In a hand crimping tool, each of four jaws rocks 23° on its own pin, thousands of times a year, with only a little grease. The jaw is 6 mm thick with a 5 mm honed bore, and it must not wobble, since its tip has to meet its neighbours within a few hundredths. The pin also ties together two 3 mm steel plates, hardened to 50 HRC, and holds them 6.3 mm apart; their holes are 3.6 mm. With the tool forced shut on a solid object, the jaw pushes the pin sideways with about 4.7 kN. 200,000 pins a year.

Two needs pull against each other: a hard surface under the jaw, and ends soft enough to be riveted. I use 42CrMo4, cold headed, and induction harden only the middle 5 mm of the shoulder before grinding it. The ends are never quenched.

The shoulder is 4.96 mm in diameter, which leaves 0.04 mm in the bore, and 6.3 mm long, so it sets the plate spacing by itself. Under 4.7 kN it bears on the jaw with 4700 / (4.96 × 6) = 158 MPa.

The 3.6 mm ends carry the load in double shear: 4700 / (2 × 10.2 mm²) = 230 MPa. Riveting swells them until they fill their holes, so the pin can't work loose sideways. The heads formed outside are only 4 mm across and 0.4 mm high, because hardly any load acts along the pin.

CAD program (OpenSCAD, mm):

```openscad
// Jaw pin.

$fn = 96;

plate_t = 3;  // each of the two plates
gap = 6.3;    // the room between them
face = gap / 2 + plate_t;
fit = 0.04;
jaw_bore = 5;
head_h = 0.4;
jaw_pin = [4, 3.6, jaw_bore - fit];  // diameters of head, ends, shoulder

module rivet_head(head) {
    r = head_h / 2;
    translate([0, 0, face])
        rotate_extrude()
            polygon([
                [0, 0],
                [head / 2, 0],
                for (a = [0 : 5 : 90])
                    [head / 2 - r + r * cos(a), head_h - r + r * sin(a)],
                [0, head_h]
            ]);
}

module shoulder_pin(head, ends, shoulder) {
    cylinder(h = gap, d = shoulder, center = true);
    // runs halfway into each head
    cylinder(h = 2 * face + head_h, d = ends, center = true);
    rivet_head(head);
    mirror([0, 0, 1]) rivet_head(head);
}

shoulder_pin(jaw_pin[0], jaw_pin[1], jaw_pin[2]);
```
